100,000 a year of the nose of a 200 µL pipette: it carries the disposable tip and houses the piston's seal.

Depths run down from the handle closure's underside, where the nose seats. Above that is an M12 x 1.5 hole, 9.5 mm deep.
- The nose ends at 91.1 mm. Tips need 4.75 mm across there, widening 0.07 mm per mm for 10 mm. They sit 7 mm deep, go on with 30 N and come off with 25 N.
- A 4 mm piston's end moves between 13.1 and 32.5 mm.
- Its O-ring, 3.8 x 1.5 mm, lies under a follower 6.4 mm across and 2.5 mm high. A 6.2 mm spring presses on the follower at 5.1 mm.
- An ejector sleeve slides 7.7 mm down outside. At rest its bore leaves a round space about the nose's axis, 14.3 mm across at the top, 13.9 mm at 14.2 mm, 8.8 mm at 21.2 mm, 7.2 mm at 80.8 mm and 5.9 mm from there to 82.3 mm.

Users remove the nose with a spanner and steam it at 121 °C for 20 minutes.

Air must not leak anywhere between tip and piston seal, so tip seat, air passage, cylinder and gland are one piece. PVDF withstands the steam. It is injection moulded on one polished pin, and every bore widens upward or stays parallel so that the pin draws out. Jaws form only the thread, so no parting line crosses the tip's seat.

The gland is 6.6 mm across. That leaves (6.6 - 4) / 2 = 1.3 mm for the 1.5 mm cord, a squeeze of 13%. Its floor is at 9.1 mm, above the piston's highest end position, so the seal never loses the piston.

The cylinder is 4.4 to 4.9 mm wide, so the piston clears its wall. Its floor lies 0.6 mm beyond the piston's lowest point, which keeps trapped air small.

Just above a seated tip the wall carries 30 N / 18.6 mm² = 1.6 MPa. Flats 13 mm across take the spanner, and a 14 mm shoulder seats against the closure.

CAD program (FreeCAD, mm):

```python
"""Tip cone. Tip seat, air passage, cylinder and seal gland in one; the gland's bore runs on, with no shoulder, to guide follower and spring.

Z points up, and the closure's underside is at Z = 2.1: a depth is 2.1 - Z.
"""

import FreeCAD as App
import Part
from FreeCAD import Vector
from math import radians, tan

DRAFT = 0.55
FIT = 0.1
TIP, TIP_D, TIP_TAPER, TIP_L = -89, 4.75, 0.07, 12
CONE_THREAD = 12
CONE_THREAD_L = 9
CONE_D = 14
CONE_FLATS = 13
GLAND = -7
GLAND_D = 6.6
CORD = 1.5
CYLINDER_FLOOR, CYLINDER_D, PASSAGE_D, SHANK_D = -31, (4.4, 4.9), (1.8, 3), (6.4, 8)  # each from below
FLANGE, FLANGE_T = -0.3, 2.4
CHAMFER = 0.4
CLOSURE = FLANGE + FLANGE_T
CONE_TOP = CLOSURE + CONE_THREAD_L
FOLLOWER = GLAND + CORD


def lean(height):
    """What a drafted wall moves over this height."""
    return height * tan(radians(DRAFT))


def profile(*points):
    """A closed outline; on XZ, the half section of a round piece."""
    corners = [Vector(*p) for p in points]
    return Part.Face(Part.makePolygon(corners + corners[:1]))


seat, r, crest, gland = TIP + TIP_L, CONE_D / 2, CONE_THREAD / 2, GLAND_D / 2
mouth = gland + lean(CONE_TOP - FOLLOWER)

body = profile(
    (0, 0, TIP),
    (TIP_D / 2, 0, TIP),
    ((TIP_D + TIP_TAPER * TIP_L) / 2, 0, seat),
    (SHANK_D[0] / 2, 0, seat + 1),
    (SHANK_D[1] / 2, 0, GLAND - 8),
    (r - FIT, 0, GLAND + 4),
    (r, 0, CLOSURE),
    (crest, 0, CLOSURE),
    (crest, 0, CONE_TOP - 0.8),
    (crest - 0.8, 0, CONE_TOP),
    (0, 0, CONE_TOP),
).revolve(Vector(0, 0, 0), Vector(0, 0, 1), 360)
bore = profile(
    (0, 0, TIP),
    (PASSAGE_D[0] / 2, 0, TIP),
    (PASSAGE_D[1] / 2, 0, CYLINDER_FLOOR - 1),
    (CYLINDER_D[0] / 2, 0, CYLINDER_FLOOR),
    (CYLINDER_D[1] / 2, 0, GLAND),
    (gland, 0, GLAND),
    (gland, 0, FOLLOWER),
    (mouth, 0, CONE_TOP - 1),
    (mouth + CHAMFER, 0, CONE_TOP),
    (0, 0, CONE_TOP),
).revolve(Vector(0, 0, 0), Vector(0, 0, 1), 360)
cone = body.cut(bore)

tip_edge = [e for e in cone.Edges if isinstance(e.Curve, Part.Circle)
            and abs(e.Curve.Center.z - TIP) < 1e-4 and abs(e.Curve.Radius - TIP_D / 2) < 1e-4]
cone = cone.makeFillet(0.3, tip_edge)

for side in (1, -1):  # spanner flats
    flat = [(-r, side * y, z) for y, z in ((CONE_FLATS / 2, CLOSURE), (CONE_FLATS / 2 - lean(12), CLOSURE - 12), (r + 1, CLOSURE - 12), (r + 1, CLOSURE))]
    cone = cone.cut(profile(*flat).extrude(Vector(2 * r, 0, 0)))

result = cone
Part.show(result)
```
